Design the soft part of a vacuum gripper, the one that touches and seals on flat, oily steel sheets that are painted later. At 0.7 bar below atmosphere it must hold 34 N, on sheets up to 5 degrees out of level, between 10 and 60 °C. It is pushed by hand onto a brass spigot and has to stay there. Measured down from the flat face above the spigot, the stem is 7 mm in diameter and 3.6 mm long, followed by a 9.6 mm head, 1.4 mm high, with a square back and a nose tapering to 7.6 mm. Air leaves through a 3 mm hole in the nose. The brass must never touch the sheet, which may lie at most 11 mm below that flat face, and the clear spot on it is a 36 mm circle. We use 50,000 a year.

Holding 34 N at 0.07 N/mm² takes a 24.9 mm circle, so the skirt keeps its wall of about 1.8 mm out to a heel at 25 mm. Beyond that it thins to a 30 mm lip, whose face rises inward at 3 degrees so that the edge seals first. Nitrile at 70 Shore A stands the oil and, unlike silicone, doesn't spoil paint.

The cup is 9.5 mm high. Eight ribs under the floor stop the sheet after 3.5 mm, more than the 2.6 mm that 5 degrees needs. They keep the brass 1 mm clear and leave air paths to the hole.

The neck's 6.5 mm bore stretches by 8% on the stem. Its ledge sits 3.5 mm down, so it drops behind the head before the neck meets the flat face, and a tapered mouth of 8 mm takes the nose.

It is compression moulded. The inside has no undercut, and the mould parts high on the rim, away from the sealing face.

The model, in FreeCAD:

```python
"""Cup. Neck, skirt and lip in one moulding, relaxed; the lip is at z = 0."""

import math
import FreeCAD as App
import Part
from FreeCAD import Vector

STEM_L = 3.6
HEAD_D = 9.6  # reaches under the middle of the neck's wall, so that a load doesn't roll the neck off
LIP_D = 30
RIM_H = 0.8
RIM_R = 0.2
SKIRT_ANGLE = 30
NECK_D = 12
NECK_BLEND_R = 2
CUP_H = 9.5
LIP_LAND = 0.3
LIP_ANGLE = 3  # the lip's face rises inward, so that its edge meets the work first
HEEL_D = 25  # the skirt keeps its full wall out to here, so that a load doesn't draw the lip in
HEEL_BLEND_R = 3
FLOOR_D = 12
FLOOR_H = 4
FLOOR_BLEND_R = 2
NECK_BORE_D = 6.5  # seals on the stem, stretched by 8%
NECK_OVERTRAVEL = 0.1  # the ledge drops behind the head before the neck meets the flat face above the spigot
NECK_LEAD_L = 2  # its mouth is wider than the spigot's nose
NECK_LEAD_ANGLE = 20  # shallow, so that the head spreads the neck and doesn't fold it in
RIB_COUNT = 8
RIB_W = 1.4
RIB_H = 0.5
RIB_FROM_R = 5.1
RIB_L = 4  # keeps the vacuum open to the heel without lifting the heel off the work
NECK_ROOT_Z = RIM_H + (LIP_D - NECK_D) / 2 * math.tan(math.radians(SKIRT_ANGLE))
NECK_MOUTH_D = NECK_BORE_D + 2 * NECK_LEAD_L * math.tan(math.radians(NECK_LEAD_ANGLE))
THROAT_Z = CUP_H - NECK_LEAD_L
LEDGE_Z = CUP_H - STEM_L + NECK_OVERTRAVEL
HEEL_Z = ((LIP_D - HEEL_D) / 2 - LIP_LAND) * math.tan(math.radians(LIP_ANGLE))
STROKE = FLOOR_H - RIB_H


def revolved(*corners):
    """A half section turned about Z; its corners are (r, z), or (r, z, blend radius)."""
    points = [Vector(c[0], 0, c[1]) for c in corners]
    stops = []
    for i, c in enumerate(corners):
        p = points[i]
        if len(c) == 2:
            stops.append([p])
            continue
        u = (points[i - 1] - p).normalize()
        v = (points[(i + 1) % len(points)] - p).normalize()
        half = u.getAngle(v) / 2
        setback = c[2] / math.tan(half)
        middle = p + (u + v).normalize() * (c[2] / math.sin(half) - c[2])
        stops.append([p + u * setback, middle, p + v * setback])
    edges = []
    for i, stop in enumerate(stops):
        edges.append(Part.LineSegment(stops[i - 1][-1], stop[0]).toShape())
        if len(stop) == 3:
            edges.append(Part.Arc(*stop).toShape())
    return Part.Face(Part.Wire(edges)).revolve(Vector(0, 0, 0), Vector(0, 0, 1), 360)


def support_ribs():
    """Ribs under floor and skirt: the work comes to rest on them, and the air passes between."""
    ring = revolved((HEAD_D / 2, STROKE), (FLOOR_D / 2, STROKE, FLOOR_BLEND_R), (HEEL_D / 2, HEEL_Z - RIB_H),
                    (HEEL_D / 2, HEEL_Z + RIB_H), (FLOOR_D / 2, FLOOR_H + RIB_H), (HEAD_D / 2, FLOOR_H + RIB_H))
    r = RIB_W / 2
    x1 = RIB_FROM_R + r
    x2 = RIB_FROM_R + RIB_L - r
    outline = Part.Wire([
        Part.LineSegment(Vector(x1, -r, 0), Vector(x2, -r, 0)).toShape(),
        Part.Arc(Vector(x2, -r, 0), Vector(x2 + r, 0, 0), Vector(x2, r, 0)).toShape(),
        Part.LineSegment(Vector(x2, r, 0), Vector(x1, r, 0)).toShape(),
        Part.Arc(Vector(x1, r, 0), Vector(x1 - r, 0, 0), Vector(x1, -r, 0)).toShape(),
    ])
    slot = Part.Face(outline).extrude(Vector(0, 0, CUP_H))
    slot.rotate(Vector(0, 0, 0), Vector(0, 0, 1), 180 / RIB_COUNT)
    rib = ring.common(slot)
    return [rib.rotated(Vector(0, 0, 0), Vector(0, 0, 1), i * 360 / RIB_COUNT) for i in range(RIB_COUNT)]


ribs = support_ribs()
cup = revolved((LIP_D / 2 - LIP_LAND, 0), (LIP_D / 2, 0), (LIP_D / 2, RIM_H, RIM_R),
               (NECK_D / 2, NECK_ROOT_Z, NECK_BLEND_R), (NECK_D / 2, CUP_H), (NECK_MOUTH_D / 2, CUP_H),
               (NECK_BORE_D / 2, THROAT_Z), (NECK_BORE_D / 2, LEDGE_Z), (HEAD_D / 2, LEDGE_Z),
               (HEAD_D / 2, FLOOR_H), (FLOOR_D / 2, FLOOR_H, FLOOR_BLEND_R), (HEEL_D / 2, HEEL_Z, HEEL_BLEND_R))

result = cup.multiFuse(ribs).removeSplitter()
Part.show(result)
```
